This gear turns one wheel leg of a robot, 90 degrees each way, at 31 N m rated and 62 N m peak. Take the top of the upper bearing's inner ring as zero height.

- Shaft: 35 mm, with a 10 × 8 × 20 mm key sunk 5 mm into it. A 52 mm locknut clamps the gear at height 25.
- Below: a fixed housing 72 mm across ends at height 0. Only the bearing's inner ring turns.
- Pinion: 22 teeth, module 1.5, 20 degrees, 66 mm from the shaft's axis, from height 0 to 18.
- Above: a fixed cover at height 19, with a 54 mm hole round the shaft. Its underside has a groove at 40 mm radius for an M5 screw head that serves as the end stop.

The stop always faces away from the pinion, which lies on opposite sides of the leg at different corners. With the wheel straight ahead, the key points outboard, a quarter turn from both pinion and stop. One pattern must serve all four. It runs greased and enclosed.

Centres of 66 mm with a 22-tooth pinion of module 1.5 leave 66 teeth, a ratio of 3. At peak the teeth carry 62 / 0.0495 = 1,250 N. Over a 15 mm face that is about 130 MPa at the root, comfortable for 42CrMo4. The blank is turned, the keyway broached and the teeth hobbed.

The teeth run from height 2 to 17, inside the pinion's width and 2 mm clear of both housing and cover. A 44 mm boss below bears on the bearing's inner ring only. A 52 mm hub above rises into the cover's hole to meet the locknut, so the full 25 mm length is clamped. At peak the key presses on the hub with about 120 MPa.

Two M5 holes lie opposite each other at 40 mm radius, each a quarter turn from the keyway. The stop screw goes into whichever faces away from the pinion, so one gear fits every corner. Six 15 mm holes in the web save about 125 g.

The part in build123d (millimetres):

```python
"""Steering gear."""

import math
from build123d import *

SIDES = (1, -1)
LEAD_IN = 0.5  # chamfer on both ends of the bore and on the hub's top edge
BEARING_BORE = 35
MODULE = 1.5
GEAR_TEETH = 66
BACKLASH = 0.1
GEAR_FACE, GEAR_LENGTH, GEAR_BOSS, GEAR_HUB, GEAR_HOLE, GEAR_HOLE_CIRCLE = (2, 17), 25, 44, 52, 15, 68
GEAR_KEY = (10, 8, 20, 5)
STOP_RADIUS = 40


def circle_of(diameter, count, start=0):
    """Points spaced evenly on a bolt circle."""
    turns = [math.radians(start + 360 * k / count) for k in range(count)]
    return [(diameter / 2 * math.cos(t), diameter / 2 * math.sin(t)) for t in turns]


def broken(profile):
    """A lathe profile of (diameter, z) or (diameter, z, chamfer) corners as (radius, z) points."""
    points, corners = [], [Vector(c[0] / 2, c[1]) for c in profile]
    for k, corner in enumerate(corners):
        if len(profile[k]) == 2:
            points.append(corner)
        else:
            points += [corner + (corners[j % len(corners)] - corner).normalized() * profile[k][2] for j in (k - 1, k + 1)]
    return [(p.X, p.Y) for p in points]


def half_section(profile):
    """The sketch that is revolved about z."""
    with BuildSketch(Plane.XZ) as section:
        Polygon(*broken(profile), align=None)
    return section.sketch


def tooth_gaps(teeth):
    """The gaps between involute teeth of 20 degrees; a tooth lies on +x."""
    pitch = MODULE * teeth / 2
    base, tip, root = pitch * math.cos(math.radians(20)), pitch + MODULE, pitch - 1.25 * MODULE
    involute = lambda r: math.tan(math.acos(min(base / r, 1))) - math.acos(min(base / r, 1))
    half = lambda r: (math.pi * MODULE + 2 * BACKLASH) / (4 * pitch) - involute(pitch) + involute(r)
    spot = lambda r, turn: (r * math.cos(turn), r * math.sin(turn))
    start, end = root + 0.3 * MODULE, tip + 0.2
    flank = [(root, half(start) - 0.2 * MODULE / root)] + [(r, half(r)) for r in (start, (start + end) / 2, end)]
    left, right = [[spot(r, way * turn) for r, turn in flank] for way in SIDES]
    with BuildSketch() as gap:
        with BuildLine():
            Polyline(left[1], left[0], right[0], right[1])
            ThreePointArc(*left[1:])
            ThreePointArc(*right[1:])
            Line(left[-1], right[-1])
        make_face()
    with BuildSketch() as gaps:
        with PolarLocations(0, teeth, 180 / teeth):
            add(gap.sketch)
    return gaps.sketch


def tip_diameter(teeth):
    return MODULE * (teeth + 2)


def keyway_to(bore, key):
    return bore / 2 - key[3] + key[1] + 0.3


GEAR_RIM = [(GEAR_BOSS, 0), (GEAR_BOSS, GEAR_FACE[0]), (tip_diameter(GEAR_TEETH), GEAR_FACE[0]), (tip_diameter(GEAR_TEETH), GEAR_FACE[1]), (GEAR_HUB, GEAR_FACE[1]), (GEAR_HUB, GEAR_LENGTH, LEAD_IN)]
GEAR_BORE = [(BEARING_BORE, GEAR_LENGTH, LEAD_IN), (BEARING_BORE, 0, LEAD_IN)]
GEAR_HOLES, STOP_HOLES = circle_of(GEAR_HOLE_CIRCLE, 6), circle_of(2 * STOP_RADIUS, 2, 90)

with BuildPart() as gear:
    revolve(half_section(GEAR_RIM + GEAR_BORE))
    with Locations(*GEAR_HOLES):
        Hole(GEAR_HOLE / 2)
    with Locations(*STOP_HOLES):
        Hole(5 / 2)  # M5: the stop screw goes into the one that faces away from the pinion
    Box(keyway_to(BEARING_BORE, GEAR_KEY), GEAR_KEY[0], GEAR_LENGTH, align=(Align.MIN, Align.CENTER, Align.MIN), mode=Mode.SUBTRACT)
    extrude(tooth_gaps(GEAR_TEETH), GEAR_LENGTH, mode=Mode.SUBTRACT)

result = gear.part
```
